- The face to which tools are bolted on a small robot arm: ISO 9409-1-50-4-M6. Heights count back from this face, angles from its 6 mm dowel hole, anticlockwise as one looks at the face.
- Seat in the arm: a 63.05 mm bore from 6.5 to 9 mm, with a flat floor round a 46 mm opening.
- In the floor: four M3 threads on a 55 mm circle, at 22.5° and every 90° from there, and a 3 mm dowel at 180° on the same circle, standing 4 mm out.
- On the floor lies a foam disc, 58.4 mm across and 1.2 mm thick, to be squeezed to 0.8 mm. A circuit board sits behind it.
- Load: 2.6 kg of tool and part up to 130 mm out, and 22 N m about the axis.
- 1,000 a year.

The standard fixes the front: a 63 mm rim, a 31.5 mm recess, four M6 threads and a 6 mm dowel hole on 50 mm. Rim, recess and face are turned in one chucking, so that they run true to each other.

The back is free. A 59 mm recess, 0.8 mm deep, takes the foam, and a land 1.5 mm wide outside it seats metal on metal. The centring recess is 6.2 mm deep, which leaves a closed floor of 2 mm in front of the board.

Four M3 screws sit in counterbores 3.3 mm deep, so their heads lie below the tool face. At about 2 kN each they hold 4 × 2,000 × 0.15 × 0.030 = 36 N m by friction, against 22 N m. The M6 threads run through 8.2 mm of metal.

6061 is light at the arm's far end.

The model, in CadQuery:

```python
"""Tool flange. The tool face is z = 0 and z runs outward, so heights behind the face are negative; the 6 mm dowel hole is on +x."""

import math
import cadquery as cq

GAP = 0.8
SLIP = 0.03
LEAD_IN = 0.5
CLEARANCE = {2.5: 2.9, 3: 3.4, 4: 4.5, 6: 6.6}
COUNTERBORE = {2.5: 5, 3: 6, 6: 11}
DOWEL_HOLE = 3.02
FLANGE, FLANGE_CIRCLE, FLANGE_RECESS, FLANGE_DOWEL = 63, 50, 31.5, 6  # ISO 9409-1-50-4-M6
FLANGE_DOWEL_HOLE = FLANGE_DOWEL + 0.01  # H7
FLANGE_THICK = 9
RECESS_DEPTH = 6.2
FLANGE_SCREW_CIRCLE = 55
FLANGE_SCREW_SEAT = -3.3
FLANGE_GASKET = 59


def polar(radius, angle):
    return radius * math.cos(math.radians(angle)), radius * math.sin(math.radians(angle))


def on_circle(diameter, angles):
    return [polar(diameter / 2, angle) for angle in angles]


def bolt_circle(diameter, count):
    """Evenly spaced holes that leave the x axis free for a dowel."""
    return on_circle(diameter, [(k + 0.5) * 360 / count for k in range(count)])


FLANGE_BOLTS, FLANGE_PIN = bolt_circle(FLANGE_CIRCLE, 4), [(FLANGE_CIRCLE / 2, 0)]
FLANGE_SCREWS = bolt_circle(FLANGE_SCREW_CIRCLE, 8)[::2]
RING_PIN = [(-FLANGE_SCREW_CIRCLE / 2, 0)]  # for the 3 mm dowel in the seat, which clocks the flange to the arm


flange = (
    cq.Workplane("XY")
    .circle((FLANGE - SLIP) / 2)
    .extrude(-FLANGE_THICK)
    .faces(">Z")
    .workplane(origin=(0, 0, 0))
    .circle(FLANGE_RECESS / 2)
    .cutBlind(-RECESS_DEPTH)
    .faces("<Z or >Z")
    .edges()
    .chamfer(LEAD_IN)
    .faces("<Z")
    .workplane(origin=(0, 0, -FLANGE_THICK))
    .circle(FLANGE_GASKET / 2)
    .cutBlind(-GAP)
)

flange = (
    flange.faces(">Z")
    .workplane(origin=(0, 0, 0))
    .pushPoints(FLANGE_BOLTS)
    .hole(6)
    .pushPoints(FLANGE_PIN)
    .hole(FLANGE_DOWEL_HOLE)
    .pushPoints(RING_PIN)
    .hole(DOWEL_HOLE)
    .pushPoints(FLANGE_SCREWS)
    .cboreHole(CLEARANCE[3], COUNTERBORE[3], -FLANGE_SCREW_SEAT)
)

result = flange
```
